The reach drive of a robot wrist needs a mount on the side of the slewing hub.

- Datum: the pinion's axis, which stands square to the hub's side.
- Hub: two M6 threads at ±16 and two 8 mm dowels at ±30, all 53.5 above the axis. The dowels stand 10 out.
- Gearbox: 60 mm body, 40 mm spigot, four M5 on a 52 circle. It sits outside, and its shaft points in toward a rack whose pitch line is 18 below the axis.
- A sheet guard round the pinion must be screwed to the mount from both sides.
- Above: fixed parts sweep past 67.5 over the axis.
- Tooth force: 550 N steady, 1,600 N peak, along the rack, both ways.
- The mesh has no other adjustment.
- The whole wrist slews, so mass counts. 20 a year.

With no adjustment in the mesh, the distance from dowels to gearbox seat sets the backlash. I therefore ream the dowel holes H7, hold them to a position of 0.02 with a jig, and bore the 40 mm seat.

The plate is 10 mm aluminium 6061, laser-cut and anodised, 80 wide and 106.5 high. It ends 66.5 above the axis, under the swept parts.

Peak tooth force acts 18 below the axis and the joint lies 53.5 above it, so the moment is 1,600 × 71.5 = 114 N m. Dowels 60 apart take 1,910 N each from that, 290 N from the teeth's separating force and 800 N of direct thrust, at most 2,340 N together. On 8 × 10 mm of aluminium that is 29 MPa. The two M6 screws clamp the plate and stop it tipping.

The guard's four M4 threads go into the plate's side edges, 10 deep, at 5 below and 18 above the axis. They stop short of the gearbox's screw holes.

The part in OpenSCAD (millimetres):

```openscad
// R drive plate.

$fn = 96;
eps = 0.01;

SIDES = [1, -1];
M4_PITCH = 0.7;  // ISO metric coarse thread
M5_CLEAR = 5.5;  // ISO 273 clearance holes
M6_CLEAR = 6.6;

R_GEARBOX_SPIGOT = 40;
R_GEARBOX_CIRCLE = 52;
WAVE_FACE = 25;
R_PINION_MODULE = 1.5;
R_PINION_TEETH = 24;
SLEW_Z = 1640;
HUB_HEIGHT = 25;
HUB_TOP = SLEW_Z - WAVE_FACE;
HUB_Z = HUB_TOP - HUB_HEIGHT;
R_RACK_SIZE = 17;
R_RACK_Z = 1515;
R_DRIVE_Z = R_RACK_Z + R_RACK_SIZE - R_PINION_MODULE + R_PINION_MODULE * R_PINION_TEETH / 2;
R_PLATE_W = 80;
R_PLATE_T = 10;
R_PLATE_RADIUS = 8;
R_PLATE_SCREWS = 32;
R_PLATE_DOWELS = 60;
DOWEL = 8;
HUB_SIDE_Z = HUB_Z + 12;
R_GUARD_SCREWS = [-5, 18];

// A blind thread, over a tap drill that goes two pitches deeper.
module tap(m, pitch, depth) {
    core = (m - pitch) / 2;
    deep = depth + 2 * pitch;
    rotate_extrude()
        polygon([
            [0, eps], [0, -deep - 0.6 * core], [core, -deep],
            [core, -depth], [m / 2, -depth], [m / 2, eps]
        ]);
}

module pair_holes(distance, y, diameter) {
    for (s = SIDES)
        translate([s * distance / 2, y])
            circle(d = diameter);
}

module profile() {
    difference() {
        offset(r = R_PLATE_RADIUS)
            offset(delta = -R_PLATE_RADIUS)
                translate([-R_PLATE_W / 2, -R_PLATE_W / 2])
                    square([R_PLATE_W, HUB_TOP - R_DRIVE_Z + R_PLATE_W / 2]);
        circle(d = R_GEARBOX_SPIGOT);
        for (a = [45 : 90 : 315])
            rotate(a)
                translate([R_GEARBOX_CIRCLE / 2, 0])
                    circle(d = M5_CLEAR);
        pair_holes(R_PLATE_SCREWS, HUB_SIDE_Z - R_DRIVE_Z, M6_CLEAR);
        pair_holes(R_PLATE_DOWELS, HUB_SIDE_Z - R_DRIVE_Z, DOWEL);
    }
}

module r_guard_fixings() {
    for (s = SIDES, y = R_GUARD_SCREWS)
        translate([s * R_PLATE_W / 2, y, R_PLATE_T / 2])
            rotate([0, s * 90, 0])
                tap(4, M4_PITCH, 10);
}

difference() {
    linear_extrude(R_PLATE_T)
        profile();
    r_guard_fixings();
}
```
